Please design the pin that joins a lift cylinder's rod eye to its lever. The lever is a pair of 10 mm plates with inner faces 80 mm apart, each bored 40.2 mm. Midway between them sits the inner ring of a needle bearing, 40 mm bore and 23 mm wide, with loose spacers at both sides.

The pull is at most 38 kN, and it comes on and off with each of 150 lifts a day. The lever swings 27° each way, but the bearing takes up the turning.

A 6 mm thick cap closes each end against the plate's outer face, held by one M10 × 25 screw. The pin goes in from one side, and must come out again on site with hand tools. 120 a year.

The bearing ring sets the diameter, so what remains is to check the bending. Half the load at each plate's middle, 45 mm out, and the rest spread over the 23 mm ring give 19 kN × 39 mm = 0.75 kN·m. On a 40 mm round that is 119 MPa.

Hardened shafting comes straight and ground, and its skin resists wear in the plates' bores, where the pin has some play. I cut it to length and grind it to 39.95 mm, so it slides through ring and plates by hand.

It is 100 mm long, the width over both plates. At fitting it is faced slightly short, so that the caps grip the plates and not the pin.

Each end is tapped M10 with 23 mm of thread; the screw uses 19. A 1 mm chamfer at each end leads it in.

CAD program (CadQuery, mm):

```python
"""Tail pin."""

from math import radians, tan
import cadquery as cq

CYLINDER_PIN_D = 40
ARM_BOX = 80
PIN_PLAY = 0.05
TAIL_T = 10
PITCH = {4: 0.7, 5: 0.8, 6: 1, 8: 1.25, 10: 1.5, 12: 1.75, 16: 2, 20: 2.5}  # ISO 261 coarse


def tap(top, d, depth):
    """A blind tapped hole: the thread, three pitches of tap drill beyond it, and the drill's point."""
    pitch = PITCH[d]
    core, deep = round(d - pitch + 0.01, 1), depth + 3 * pitch
    point = core / 2 / tan(radians(59))
    return (
        cq.Workplane("XZ")
        .moveTo(0, top)
        .lineTo(d / 2, top)
        .lineTo(d / 2, top - depth)
        .lineTo(core / 2, top - depth)
        .lineTo(core / 2, top - deep)
        .lineTo(0, top - deep - point)
        .close()
        .revolve(360, (0, 0), (0, 1))
    )


d = CYLINDER_PIN_D
length = ARM_BOX + 2 * TAIL_T
screw = 10

hole = tap(length / 2, screw, 2 * screw + 3)

result = (
    cq.Workplane("XY")
    .circle((d - PIN_PLAY) / 2)
    .extrude(length / 2, both=True)
    .faces("|Z")
    .edges()
    .chamfer(1)
    .cut(hole)
    .cut(hole.mirror("XY"))
)
```
